Lay out and design the control panel in a lab robot's side recess. Gloved hands use it daily, and it is wiped with solvents.

It lies on the recess floor, 288 × 216 mm, and goes in through a 276 × 204 mm window. From the common centre, the floor has M4 nuts on 244 × 164 mm and a 238 × 150 mm opening for everything behind the panel.

Devices:
- touch screen: front 128 × 102 mm, body 118 × 92 mm
- battery isolator and charging socket: fronts 62 × 62 mm
- selector: front 30 mm round
- four lit buttons: fronts 15 mm, barrels 12 mm, blocks 15.6 × 18 mm

Isolator, charging socket and selector have 22 mm barrels with blocks 28.6 mm wide and 33 mm high behind. A plug is pushed in with 100 N. One per robot, 20 a year.

Paint would chip round switches and plugs, and solvents would creep under it. So the panel is bare 304 stainless, 2 mm thick, laser-cut. At 260 × 180 mm it passes the window with at least 8 mm to spare on each side and rests on the recess floor all round the opening, which backs it when a plug is pushed in.

The screen takes the upper left, in a 119 × 93 mm cut-out. Isolator and charging socket stand one above the other to its right, 80 mm apart, which leaves 18 mm between their fronts.

The four buttons and the selector form a row under the screen. Some of the buttons are only 18 mm apart, which is tight for gloves and has to be tried out. The selector sits 58 mm below centre: its block then ends at 74.5 mm, just inside the opening's edge at 75 mm. Holes are 22.4 and 12.2 mm for the barrels, and 4.5 mm for the screws.

The model, in build123d:

```python
"""Service panel."""

from build123d import *

SKIN = 2
PANEL_W, PANEL_H, PANEL_SCREWS = 260, 180, (244, 164)
HMI_AT, ISOLATOR_AT, CHARGE_AT, KEY_AT = (-58, 18), (56, 38), (56, -42), (-12, -58)
PILOTS_AT = ((-102, -56), (-84, -56), (-66, -56), (-44, -56))
CLEAR = {2: 2.4, 2.5: 2.9, 3: 3.4, 4: 4.5, 5: 5.5, 6: 6.6, 8: 9, 10: 11, 12: 13}
CUT = Mode.SUBTRACT

with BuildPart() as panel:
    with BuildSketch():
        RectangleRounded(PANEL_W, PANEL_H, 4)
        with Locations(HMI_AT):
            Rectangle(119, 93, mode=CUT)
        with Locations(ISOLATOR_AT, CHARGE_AT, KEY_AT):
            Circle(11.2, mode=CUT)
        with Locations(*PILOTS_AT):
            Circle(6.1, mode=CUT)
        with GridLocations(*PANEL_SCREWS, 2, 2):
            Circle(CLEAR[4] / 2, mode=CUT)
    extrude(amount=SKIN)

result = panel.part
```
